A 3.6 kg battery, 190 × 130 mm and 85 mm high, stands on a tray in a delivery robot. A steel strap 80 mm wide crosses over its 130 mm side, with its underside 87 mm above the tray. Something must fill the gap between battery and strap, so that the pack neither rattles nor jumps when the robot hits a door sill. Reckon with three times the battery's weight, 106 N, pressing upward. The strap bends down just beyond the battery's edges. It is dry there, and the yearly need is 1,000.

A gap of 2 mm under a plain strap calls for something soft that stays squeezed. I take 3 mm sheet of closed-cell EPDM foam, of a medium grade that needs at least 0.035 MPa to squeeze it by a quarter. Fitted, it is pressed to two thirds of its thickness, less what the strap bows, and takes up the tolerances of pack and strap.

The pad is as wide as the strap, 80 mm, and 114 mm long. That ends it 8 mm short of each edge of the battery, away from the strap's bends. The sill shock spreads over 80 × 114 mm, so it presses with 106 / 9120 = 0.012 MPa. The fitted foam must push back harder than that, or the pack lifts off its tray. Even if the strap's bow took half of the 1 mm squeeze, a sixth of the thickness would remain, and with it about 0.035 × (1/6) / (1/4) = 0.023 MPa: the pack stays down. A very soft open-cell foam would not hold it.

A steel-rule die cuts it in one stroke. The corners have a 3 mm radius, and adhesive holds the pad on the battery while the strap goes over.

CAD program (FreeCAD, mm):

```python
"""Battery pad."""

import FreeCAD as App
import Part
from FreeCAD import Vector

BATTERY = (190, 130, 85)
BATTERY_PAD = 3
STRAP_W = 80

width, height = STRAP_W, BATTERY[1] - 16

pad = Part.makeBox(width, height, BATTERY_PAD, Vector(-width / 2, -height / 2, 0))
upright = [e for e in pad.Edges if abs(e.BoundBox.ZLength - BATTERY_PAD) < 0.01]

result = pad.makeFillet(3, upright)
Part.show(result)
```
